A robot's wrist must be carried ahead of a hollow steel shaft that rolls it about the shaft's axis. This piece joins the two.

Requirements, with x = 0 at the shaft's end face:

- Shaft end: 125 mm outside diameter, 88.9 mm bore, eight M8 threads 20 mm deep on a 107 mm circle. The fixed housing behind it ends at x = −8 and must not be touched.
- Wrist: flat face at x = 208, eight M8 threads 17 mm deep on a 162 mm circle, and two 8.03 mm holes 10 mm deep on the same circle, opposite each other and midway between threads. They slip over 8 mm dowels, 20 mm long, that are pressed into this piece. Its flange is 184 mm across.
- The wrist's threads are blind, so its screws are driven from this piece's side.
- A cable harness runs through the middle; keep at least 80 mm clear.
- The fixed housing has a 4 mm gauge-pin hole on top, at x = −27. This piece needs one too, a quarter turn from the dowels; the two line up when the roll axis stands at zero.
- Bending up to 2,450 N·m, torque up to 500 N·m.
- As light as is practical; painted; 20 a year.

It is a short tube with two different bolt circles, loaded mostly in bending. A356 keeps it light, and sand casting suits 20 a year: one core forms the whole inside, and turning finishes both ends.

The thinnest wall, near the front, is 8 mm at 144 mm outside diameter. Its section modulus is 110,000 mm³, so 2,450 N·m gives 22 MPa.

At the rear an 18 mm floor takes the eight shaft screws. Their heads lie inside the 128 mm bore and are reached from the front before the wrist goes on. A recess, 4 mm deep, centres on the shaft's 125 mm rim, and its lip stops 4 mm short of the fixed housing. The floor keeps an 84 mm hole for the harness.

The front flange is 20 mm thick. A groove turned behind it, 8 mm wide, gives the wrist screws a flat seat on the outside. Two reamed holes, 12 mm deep, hold the dowels, which stand 8 mm proud for the wrist. The gauge-pin hole is on top, at x = 10.

The part in build123d (millimetres):

```python
"""Forearm. The shaft's end face, the brief's x = 0, lies at x = 262 here."""

import math
from collections import namedtuple
from build123d import *

Holes = namedtuple("Holes", "spots way d depth kind", defaults=["through"])  # through, from behind, countersunk, flush, tapped (fine, through), reamed (jig, through)
Seat = namedtuple("Seat", "at way d depth cored lead", defaults=[0, 0])  # round pocket; cored: the hole that is there; lead: lead-in
Facing = namedtuple("Facing", "at way length width")
RingFace = namedtuple("RingFace", "at way d inner")
Pocket = namedtuple("Pocket", "at way length width depth corner")
Groove = namedtuple("Groove", "at way inner d depth")  # a ring groove in a face
Bearing = namedtuple("Bearing", "bore od width")
WAYS = {"+X": Vector(1, 0, 0), "-X": Vector(-1, 0, 0), "+Y": Vector(0, 1, 0), "-Y": Vector(0, -1, 0), "+Z": Vector(0, 0, 1), "-Z": Vector(0, 0, -1)}
PITCH = {3: 0.5, 4: 0.7, 5: 0.8, 6: 1, 8: 1.25, 10: 1.5, 12: 1.75, 16: 2}  # ISO 261 coarse
CLEAR = {3: 3.4, 4: 4.5, 5: 5.5, 6: 6.6, 8: 9, 10: 11, 12: 13.5, 16: 17.5}  # ISO 273 medium
DRAFT = 1.5  # on sand castings
SKIM = 10  # the face mill clears this much over a faced pad
SPIGOT_PLAY = 0.1  # on pilots of 125 and more
PORT_PITCH = 1  # oil ports M10 x 1, for plugs to DIN 908
FLUSH_HEAD = 17.92
SINK = 1.5


def facing(at, way):
    """The plane through a point that looks along a way."""
    return Plane(origin=at, x_dir=(0, 1, 0) if "X" in way else (1, 0, 0), z_dir=WAYS[way])


def evenly(count):
    return [(k + 0.5) * 360 / count for k in range(count)]


def polar(radius, angle):
    return radius * math.cos(math.radians(angle)), radius * math.sin(math.radians(angle))


def bolt_circle(at, way, pcd, angles):
    return [facing(at, way).from_local_coords(polar(pcd / 2, angle)) for angle in angles]


def zero_hole(at, way):
    """Each axis stands at zero when a straightedge lies on gauge pins in the holes on its two sides"""
    return Holes([at], way, 4, 7, "jig reamed")


FRONT_SEAL = Bearing(125, 165, 12)
SHAFT_END = 262
SHAFT_PCD = 107
FOREARM_END, FOREARM_FLOOR, NECK_PCD = 470, 280, 162
FOREARM_SKIN = [(0, 252), (58, 252), (84, 255), (86, 290), (78, 300), (76, 345), (80, 352), (80, 372), (73, 380), (72, 440), (73, 444), (92, 447), (92, 472),
                (60, 476), (0, 476)]
FOREARM_BOLTS = Holes(bolt_circle((FOREARM_FLOOR, 0, 0), "+X", SHAFT_PCD, evenly(8)), "+X", CLEAR[8], FOREARM_FLOOR - SHAFT_END, "from behind")
NECK_BOLTS = Holes(bolt_circle((FOREARM_END - 20, 0, 0), "-X", NECK_PCD, evenly(8)), "-X", CLEAR[8], 20, "from behind")
FOREARM_CUTS = [
    RingFace((FOREARM_END, 0, 0), "+X", 210, 110), RingFace((FOREARM_FLOOR, 0, 0), "+X", 124, 24), NECK_BOLTS,
    Holes(bolt_circle((FOREARM_END, 0, 0), "+X", NECK_PCD, [0, 180]), "+X", 8, 12, "reamed"),
    RingFace((SHAFT_END - 4, 0, 0), "-X", 180, 70), Seat((SHAFT_END - 4, 0, 0), "-X", FRONT_SEAL.bore + SPIGOT_PLAY, 4, 84, 0.8), FOREARM_BOLTS,
]
FOREARM_ZERO = zero_hole((272, 0, 85.5), "+Z")
NECK_GROOVE = (146, FOREARM_END - 28, FOREARM_END - 20)  # turned behind the flange, under the screw heads


def rod(d, start, end, plane=Plane.XY):
    return Solid.make_cylinder(d / 2, end - start, plane.offset(start))


def revolved(profile, plane=Plane.XY, blend=0):
    """A profile of (radius, height) turned about the plane's normal; blend rounds its corners."""
    with BuildPart() as body:
        with BuildSketch(Plane.XZ) as half:
            Polygon(*profile, align=None)
            if blend:
                fillet(half.vertices().filter_by(lambda corner: corner.X > 0), blend)
        revolve(axis=Axis.Z)
    return plane * body.part.solid()


def hull(circles, grow=0):
    """The face inside a band drawn round circles (x, y, radius), which are listed anticlockwise."""
    rounds = [(Vector(x, y), r + grow) for x, y, r in circles]
    pairs = list(zip(rounds, rounds[1:] + rounds[:1]))
    normals = [math.degrees(math.atan2((b - a).Y, (b - a).X) - math.acos((ra - rb) / (b - a).length)) for (a, ra), (b, rb) in pairs]
    edges = []
    for k, ((a, ra), (b, rb)) in enumerate(pairs):
        before, after = normals[k - 1], normals[k]
        arc = [a + Vector(polar(ra, angle)) for angle in (before, before + (after - before) % 360 / 2, after)]
        edges += [Edge.make_three_point_arc(*arc), Edge.make_line(arc[2], b + Vector(polar(rb, after)))]
    return Face(Wire(edges))


def oblong(x0, x1, y0, y1, r):
    return [(x0 + r, y0 + r, r), (x1 - r, y0 + r, r), (x1 - r, y1 - r, r), (x0 + r, y1 - r, r)]


def drafted(circles, start, end, plane=Plane.XY, draft=DRAFT, blend=0, grow=0):
    """An outline extruded along the plane's normal; it narrows toward its end, whose edge is rounded by blend."""
    with BuildPart() as body:
        extrude(hull(circles, grow), amount=abs(end - start), taper=draft)
        if blend:
            fillet(body.faces().sort_by(Axis.Z)[-1].edges(), blend)
    solid = body.part.solid()
    return plane.offset(start) * (solid if end > start else solid.mirror(Plane.XY))


def drilled_depth(holes):
    """How deep the drill's full diameter goes."""
    return holes.depth + {"tapped": 2 * PITCH.get(holes.d, 0), "reamed": 1, "jig reamed": 0.05}.get(holes.kind, 0)


def thread_pitch(holes):
    return PORT_PITCH if "fine" in holes.kind else PITCH[holes.d] if "tapped" in holes.kind else 0


def drill_size(holes):
    if "reamed" in holes.kind and holes.d > 13:
        return round(math.floor((holes.d - 0.1) * 64 / IN) * IN / 64, 3)
    return round(holes.d - (0.2 if "reamed" in holes.kind else thread_pitch(holes)), 1)


def countersink(holes):
    """The depth of the cone for a rivet nut's head, or for a flush screw's."""
    return {"countersunk": SINK, "flush": (FLUSH_HEAD - holes.d) / 2}.get(holes.kind, 0)


def machine(*cuts):
    """Takes faces, seats, keyways and holes off the piece being built."""
    for cut in cuts:
        if isinstance(cut, Holes):
            r, core, deep = cut.d / 2, drill_size(cut) / 2, drilled_depth(cut)
            tip = [(core, -cut.depth), (core, -deep), (0, -deep - 0.36 * core)] if deep > cut.depth else [(0, -cut.depth)]
            mouth = [(r + sink, 0), (r, -sink)] if (sink := countersink(cut)) else [(r, 0)]
            hole = revolved([(0, 0), *mouth, (r, -cut.depth), *tip])
            add([facing(spot, cut.way) * hole for spot in cut.spots], mode=Mode.SUBTRACT)
            continue
        plane = facing(cut.at, cut.way)
        if isinstance(cut, Seat):
            mouth = [(cut.d / 2 + cut.lead, 0), (cut.d / 2, -cut.lead)] if cut.lead else [(cut.d / 2, 0)]
            tool = revolved([(0, 0), *mouth, (cut.d / 2, -cut.depth), (0, -cut.depth)], plane)
        elif isinstance(cut, RingFace):
            tool = rod(cut.d, 0, SKIM, plane)
        elif isinstance(cut, Groove):
            tool = revolved([(cut.inner / 2, 0), (cut.d / 2, 0), (cut.d / 2, -cut.depth), (cut.inner / 2, -cut.depth)], plane)
        elif isinstance(cut, Pocket):
            tool = drafted(oblong(-cut.width / 2, cut.width / 2, -cut.length / 2, cut.length / 2, cut.corner), -cut.depth, 1, plane, 0)
        elif isinstance(cut, Facing):
            tool = drafted(oblong(-cut.length / 2, cut.length / 2, -cut.width / 2, cut.width / 2, 25), 0, SKIM, plane, 0)
        else:
            ends = [(0, side * (cut.length - cut.width) / 2, cut.width / 2) for side in (-1, 1)]
            tool = drafted(ends, -cut.depth, 1, plane, 0)
        add(tool, mode=Mode.SUBTRACT)


ALONG_X = facing((0, 0, 0), "+X")


def forearm_skin():
    return revolved(FOREARM_SKIN, ALONG_X, 2)


def forearm_cores():
    return [revolved([(0, 203), (58, 212), (59, SHAFT_END - 3), (42, SHAFT_END - 3), (42, FOREARM_FLOOR + 3), (64, FOREARM_FLOOR + 3), (64, 515), (0, 525)],
                     ALONG_X)]


d, start, end = NECK_GROOVE
with BuildPart() as forearm:
    add(forearm_skin())
    add(forearm_cores(), mode=Mode.SUBTRACT)
    add(revolved([(d / 2, start), (100, start), (100, end), (d / 2, end)], ALONG_X), mode=Mode.SUBTRACT)
    machine(*FOREARM_CUTS, FOREARM_ZERO)

result = forearm.part
```
